In the oil of a transformer, two contact plates are drawn together by a spring on this part, which passes through 6.3 mm holes in both plates and in the moulded web between them. Measured from the outer face of the first plate, the second plate's far face is at 13 mm, the squeezed spring (7.1 mm bore) ends at 23 mm and its washer at 24.6 mm, where a bought clip 0.7 mm thick for a 5 mm groove must hold 36 N; a fixed floor lies at 29 mm. The plates rock slightly and are driven by other faces, and the yearly need is 15,000.

Only a pull of 36 N acts here. On the 5 mm groove that is under 2 MPa, so plain cold-heading steel is enough. The pin is headed in two blows, and the groove and the head's waist are rolled, which wastes no metal at 15,000 a year. Zinc plating follows.

The shank is 6 mm, with 0.3 mm of play in the holes so that the plates can rock. It is 27.3 mm long: the clip's groove starts at the washer, 2 mm of metal remains behind the clip, and the end stays 1.7 mm off the floor. A 0.5 mm chamfer leads it through plates, spring and washer.

An 8.8 mm collar bears on the first plate. With the collar, the head is 10 mm high, and it has a 7.2 mm waist.

The part in CadQuery (millimetres):

```python
"""Clamp pin."""

import cadquery as cq

BLADE_T = 3
WASHER_T = 1.6
PLATE_T = 2
BEAD_DEEP = 3
JAW = BLADE_T / 2 + BEAD_DEEP  # from midway between the two contact plates to either plate
PIN_D = 6
PIN_HEAD_D, PIN_HEAD_L, PIN_WAIST_D, PIN_CROWN_L, PIN_COLLAR_D, PIN_COLLAR_L = 8, 10, 7.2, 3.5, 8.8, 3
SPRING_L = 10
PIN_CLIP = (5, 11, 0.7)  # DIN 6799: groove, outside, thickness
PIN_GRIP = 2 * (JAW + PLATE_T) + SPRING_L + WASHER_T
PIN_L = PIN_GRIP + 2.7
PIN = [(0, -PIN_L), (PIN_D / 2 - 0.5, -PIN_L), (PIN_D / 2, 0.5 - PIN_L), (PIN_D / 2, -0.2), (PIN_D / 2 + 0.2, 0),
       (PIN_COLLAR_D / 2, 0), (PIN_COLLAR_D / 2, PIN_COLLAR_L - 0.5), (PIN_HEAD_D / 2, PIN_COLLAR_L),
       (PIN_HEAD_D / 2, PIN_HEAD_L - 0.6), (PIN_HEAD_D / 2 - 0.6, PIN_HEAD_L), (0, PIN_HEAD_L)]
CLIP_PLAY = 0.05


def make_ring(bore, outside, thick):
    return cq.Workplane("XY").circle(outside / 2).circle(bore / 2).extrude(thick)


groove, outside, thick = PIN_CLIP
waist = make_ring(PIN_WAIST_D, PIN_COLLAR_D, PIN_HEAD_L - PIN_CROWN_L - PIN_COLLAR_L)
clip_groove = make_ring(groove, outside, thick + CLIP_PLAY)

result = (
    cq.Workplane("XZ")
    .polyline(PIN)
    .close()
    .revolve(360, (0, 0, 0), (0, 1, 0))
    .cut(waist.translate((0, 0, PIN_COLLAR_L)))
    .cut(clip_groove.translate((0, 0, -PIN_GRIP - thick)))
)
```
